Needed: 400 links a year for robot hands, two in each. A slide in the palm rises and, through this link, pushes on the tail of a finger's knuckle, so that the finger swings sideways.

1. The pins are parallel and 22 mm apart.
2. The lower pin, on the slide, has a journal 2.5 mm in diameter and 1.4 mm long under a head of 3.3 mm. The link must turn freely under that head.
3. The upper pin, on the tail, is a 2 mm dowel.
4. The drive can push with 225 N, along the slide's travel. If one finger is blocked, a single link may get all of it. The link leans from the line of travel, by 41° with the fingers together and 52° with them spread.
5. Both joints rock through small angles, in grease, and should have as little play as free movement allows.

The journal of 1.4 mm sets the thickness: strip of 1.2 mm leaves 0.2 mm to move. A flat shape with two holes is quickest cut by laser, and at 400 a year it needs no die. The eyes are then reamed to 2.53 and 2.03 mm for a close running fit, with a small countersink that eases the pins in.

Because the link leans, it bears more than the slide's push: up to 225 / cos 52°, or 365 N. The link works in compression, so I check buckling across its thin side. With a bar 2.2 mm wide, π² × 190,000 × 0.317 / 22² gives about 1,200 N, just over three times the load. The eyes, 4.1 and 3.6 mm across, each leave 1.9 mm² beside the pin, or 193 MPa at 365 N. Spring-hard 301 stainless has ample reserve for that, and its hard eyes wear slowly.

CAD program (build123d, mm):

```python
"""Spread link."""

import cmath
import math
from collections import namedtuple
from types import SimpleNamespace as Sizes
from build123d import *

def polar(radius, degrees):
    return cmath.rect(radius, math.radians(degrees))


def bearing_of(place):
    return math.degrees(cmath.phase(place))


def meet(p, r, q, s, near):
    """The place at r from p and s from q that lies nearest to near."""
    span = abs(q - p)
    run = (r * r - s * s + span * span) / (2 * span)
    rise = math.sqrt(r * r - run * run)
    return min((p + (q - p) / span * complex(run, side * rise) for side in (1, -1)), key=lambda w: abs(w - near))


def below(place, across, length):
    """The lower end of a link that hangs from place to the upright line at across."""
    return complex(across, place.imag - math.sqrt(length**2 - (place.real - across) ** 2))


PLAY = 0.1
EYE_LEAD_IN = 0.15
PIN, STOUT_PIN, AXLE, SHAFT = 2, 2.5, 3, 4  # light and heavily loaded link pins, joint pins, fold and swivel shafts
BOND = 0.02
SEAT = {d: d + BOND for d in (PIN, STOUT_PIN, AXLE, SHAFT)}
EYE_BORE = {d: d + 0.03 for d in SEAT}
EYE = {PIN: 1.8, STOUT_PIN: 2.05, AXLE: 2.2, SHAFT: 2.9}  # a link's radius round each pin
PRELOAD = 0.02
THRUST_BEARING = Sizes(bore=3, d=6, high=3.5, washer=1, springs=2, thick=0.3, cone=0.15, gap=0.1)
LARGE_THRUST_BEARING = Sizes(bore=3, d=8, high=3.5, washer=1, springs=1, thick=0.5, cone=0.2, gap=0.15)
for bearing in (THRUST_BEARING, LARGE_THRUST_BEARING):
    bearing.stack = bearing.high + bearing.springs * bearing.thick + bearing.cone - PRELOAD
LINK_THICK, THIN_LINK = 2, 1.2
MODULE = 0.4
GEAR_WIDE = 2.5
GEAR_GAP = 0.4
SCREW = Sizes(d=3, shank=2.95, under=0.1, collar=4, plain=5.8, long=17, foot=GEAR_GAP + GEAR_WIDE + 0.2)
THRUST_PIN = Sizes(d=AXLE, flat=0.5)  # under a digit's screw, whose ground sole runs on its flat in opening; flat: from its axis
STOUT_THRUST_PIN = Sizes(d=SHAFT, flat=1)  # the thumb's spans a wider collar, and its screw doesn't give way to a knock on the nail
FINGER_MOTOR = Sizes(d=10, can=10, long=32, head=12.8, shaft=2, out=2.9, boss=0, circle=0, screws=(), rpm=13000, ratio=36, stages=2, torque=0.92, volts=12, amps=0.11, boost=2)
THUMB_MOTOR = Sizes(d=12, can=12, long=35.5, head=13.5, shaft=2, out=2.9, boss=0, circle=0, screws=(), rpm=12000, ratio=21, stages=2, torque=1.8, volts=24, amps=0.1, boost=2)
DATUM = 8.5
GROMMET = Sizes(d=3, long=4, bore=1.2, mouth=1.8, waist=(0.4, 3.6), slit=0.3, off=0.05, seat=6.5)
FINGER = Sizes(
    length=(45, 32, 30.5), span=(56, 76, 80), rest=(0, 0), motor=FINGER_MOTOR, bearing=THRUST_BEARING, motor_y=3.6, teeth=21, lead=1, sole=1, sides=(1,), keeper=THRUST_PIN, keeper_y=-4.2, groove=159,
    lever=polar(6, 147), lever_pin=AXLE, push_rod=12, anchor_r=8.3, side_link=47, lug=polar(5, 42), tip_lever_r=4.7, coupler=32,
    half=5.6, collar=(17, -10.4, 10.4, 5), collar_top=13, barrel=(15, -9.4, 9.4, 6, 5), slope=29, hub=3.5, lug_r=2,
    collar2=(17, -9, 9, 5), floor2=5.6, hood2=(7.3, -1), sleeve2=(6.5, 23.6), barrel2=(15, -7.6, 8, 6), bore2=11, half2=4.5, crown=4.3,
    tip_r=8.25, tip_y=-0.5, floor3=4.6, hood3=(4.6, -1), cap=(6.5, 27), nail_y=4, core=(11, -5, 22.5))
THUMB = Sizes(
    length=(48.5, 38, 35), span=(56, 56, 81), rest=(-15, -36), motor=THUMB_MOTOR, bearing=LARGE_THRUST_BEARING, motor_y=4, teeth=26, lead=0.5, sole=2.4, sides=(1, -1), keeper=STOUT_THRUST_PIN, keeper_y=-6.4, groove=55,
    lever=polar(7, 170), lever_pin=SHAFT, push_rod=15.5, anchor_r=7.3, side_link=50.3, lug=polar(6.3, 37), tip_lever_r=4.5, coupler=36.5,
    half=7.7, collar=(22, -13, 12.5, 6), collar_top=33, barrel=(15.4, -13, 12.5, 5), slope=33, hub=4.5, lug_r=2.3,
    collar2=(22, -10.5, 10.5, 4.5, 6), floor2=7.6, hood2=None, sleeve2=(11.5, 30.5), barrel2=(20, -9.5, 9.5, 8), bore2=13, half2=5.6, crown=6,
    tip_r=9.25, tip_y=0, floor3=6.3, hood3=(6.3, 2.2), cap=(8.5, 33.5), nail_y=0, core=(12, -5.5, 28))
FINGER.spring = Sizes(d=8.4, wire=0.7, coils=6, free=20.5, set=9.5, square_at=9)
THUMB.spring = Sizes(d=10, wire=0.9, coils=6, free=28, set=14.2, square_at=20)
SPRING_ARMS = Sizes(tip=1, root=2.4, pilot=1)
for digit in (FINGER, THUMB):
    digit.screw_y = digit.motor_y - MODULE * digit.teeth
    digit.keeper_at = complex(digit.keeper_y, DATUM - SCREW.foot - digit.keeper.flat)
    digit.groove_at = digit.motor_y * 1j + polar(digit.motor.d / 2 - PLAY, digit.groove)
    digit.grommet_at = digit.motor_y * 1j + polar((digit.motor.d + GROMMET.d) / 2 + GROMMET.off, digit.groove)
    open_lever = digit.length[0] * 1j + digit.lever * polar(1, digit.rest[0])
    digit.anchor = meet(0, digit.anchor_r, open_lever, digit.side_link, digit.anchor_r)
    open_lug = digit.lug * polar(1, -digit.rest[0]) - digit.length[1] * 1j
    digit.tip_lever = meet(0, digit.tip_lever_r, open_lug, digit.coupler, -digit.tip_lever_r) * polar(1, -digit.rest[1])
END_WALL = 1.2
SPREAD_LINKS = {"index": (38.4, 22), "ring": (-19.9, 22), "little": (-23.9, 13)}  # lower pin's x, length
SWING_LINK = 26.7
POST = Sizes(d=7, top=52, hub=4.6)  # on the heel: the crank turns on it, and the gearhead's shaft brings only torque
Z = Vector(0, 0, 1)


def xy(place, z=0):
    return Vector(place.real, place.imag, z)


def outline(*discs):
    """A face bounded by a belt round the discs."""
    discs = [(complex(c), r) for c, r in discs]
    runs = []
    for (a, ra), (b, rb) in zip(discs, discs[1:] + discs[:1]):
        out = (b - a) / abs(b - a) * cmath.rect(1, -math.acos(round((ra - rb) / abs(b - a), 12)))
        runs.append((a + ra * out, b + rb * out))
    edges = []
    for (centre, r), (_, start), (end, onward) in zip(discs, runs[-1:] + runs, runs):
        if r and abs(end - start) > 1e-6:
            sweep = cmath.phase((end - centre) / (start - centre)) % math.copysign(math.tau, r)
            edges.append(Edge.make_three_point_arc(xy(start), xy(centre + (start - centre) * cmath.rect(1, sweep / 2)), xy(end)))
        if abs(onward - end) > 1e-6:
            edges.append(Edge.make_line(xy(end), xy(onward)))
    return Face(Wire(edges))


def polygon(*corners):
    return outline(*((c, 0) for c in corners))


def along_z(face, start, end, mode=Mode.ADD):
    extrude(Plane.XY.offset(start) * face, end - start, dir=Z, mode=mode)


def linkage(S, outer):
    """With the outer joint bent so far from open: the tied base joint's and the tip's bend, the nut's pin, and the side link's anchor."""
    lever = S.length[0] * 1j + S.lever * polar(1, S.rest[0] + outer)
    anchor = meet(0, S.anchor_r, lever, S.side_link, S.anchor_r)
    tip = meet(0, S.tip_lever_r, S.lug * polar(1, -S.rest[0] - outer) - S.length[1] * 1j, S.coupler, -S.tip_lever_r)
    return Sizes(base=bearing_of(S.anchor / anchor), tip=bearing_of(tip / S.tip_lever) - S.rest[1], lever=lever, anchor=anchor, nut=below(lever, S.screw_y, S.push_rod))


def coupler_ends(S, outer):
    """The lug's pin and the tip's, in the middle segment."""
    return S.lug * polar(1, -S.rest[0] - outer), S.length[1] * 1j + S.tip_lever * polar(1, S.rest[1] + linkage(S, outer).tip)


def spring_floor(S):
    return (S.sleeve2[1] - END_WALL) * 1j


def spring_seat(S):
    """On the coupler, which lies along x: the middle of the spring's seat, and the way that it faces."""
    lug, pin = coupler_ends(S, S.spring.square_at)
    way = (pin - lug) / S.coupler
    return (spring_floor(S) - S.spring.set * 1j - lug) / way, 1j / way


Link = namedtuple("Link", "long thick wide eyes bow belly arms", defaults=[None] * 3)
NECK_R, BELLY_R = 2, 60


def eyes_for(*pins):
    return [(EYE[pin], EYE_BORE[pin]) for pin in pins]


LINKS = {"push_rod": Link(FINGER.push_rod, LINK_THICK, 2.2, eyes_for(PIN, FINGER.lever_pin)), "thumb_push_rod": Link(THUMB.push_rod, LINK_THICK, 2.2, eyes_for(PIN, THUMB.lever_pin)),
         "finger_coupler": Link(FINGER.coupler, LINK_THICK, 2.2, eyes_for(PIN, PIN), arms=FINGER), "thumb_coupler": Link(THUMB.coupler, LINK_THICK, 2.2, eyes_for(PIN, PIN), arms=THUMB),
         # With 30 N on the pad, a finger's side link bears 370 N and buckles at 550; the thumb's two bear 245 N each and buckle at 480
         "side_link": Link(FINGER.side_link, THIN_LINK, 2.2, eyes_for(STOUT_PIN, FINGER.lever_pin), belly=5.2), "thumb_side_link": Link(THUMB.side_link, THIN_LINK, 3.1, eyes_for(STOUT_PIN, THUMB.lever_pin), belly=5),
         "spread_link": Link(SPREAD_LINKS["ring"][1], THIN_LINK, 2.2, eyes_for(STOUT_PIN, PIN)),
         "short_spread_link": Link(SPREAD_LINKS["little"][1], THIN_LINK, 2.6, eyes_for(STOUT_PIN, PIN), (7 + 1.5j, EYE[STOUT_PIN] + 0.3)),
         "swing_link": Link(SWING_LINK, THIN_LINK, 3.6, eyes_for(STOUT_PIN, STOUT_PIN), (6.5 - 2.7j, POST.hub + 0.3))}


def spring_arms(S):
    """A shoulder on each side of the coupler, and a pilot that enters the spring."""
    (seat, faces), reach = spring_seat(S), S.spring.d / 2 + 0.2
    pilot = reach - S.spring.wire - 0.7
    half = [complex(1, -SPRING_ARMS.root), complex(reach, -SPRING_ARMS.tip), reach, pilot, complex(pilot - 0.3, SPRING_ARMS.pilot)]
    return polygon(*(seat + corner * faces / 1j for corner in (*half, *(-c.conjugate() for c in reversed(half)))))


def link_outline(L):
    (first, _), (second, _) = L.eyes
    if L.bow:
        centre, r = L.bow
        near, far = (-r, r + L.wide) if centre.imag < 0 else (r + L.wide, -r)
        return outline((0, first), (centre, near), (L.long, second), (centre, far))
    rise = L.wide / 2 + NECK_R
    start, end = math.sqrt((first + NECK_R) ** 2 - rise**2), L.long - math.sqrt((second + NECK_R) ** 2 - rise**2)
    belly = [(complex(L.long / 2, L.belly - L.wide / 2 - BELLY_R), BELLY_R)] if L.belly else []  # in front, away from the joint's bush
    bar = outline((0, first), (complex(start, -rise), -NECK_R), (complex(end, -rise), -NECK_R), (L.long, second), (complex(end, rise), -NECK_R), *belly, (complex(start, rise), -NECK_R))
    return (bar + spring_arms(L.arms)).faces()[0] if L.arms else bar


L = LINKS["spread_link"]

with BuildPart() as bar:
    along_z(link_outline(L), -L.thick / 2, L.thick / 2)
    for x, (_, bore) in zip((0, L.long), L.eyes):
        with Locations((x, 0, L.thick / 2)):
            CounterSinkHole(bore / 2, bore / 2 + EYE_LEAD_IN, counter_sink_angle=90)

result = bar.part
```
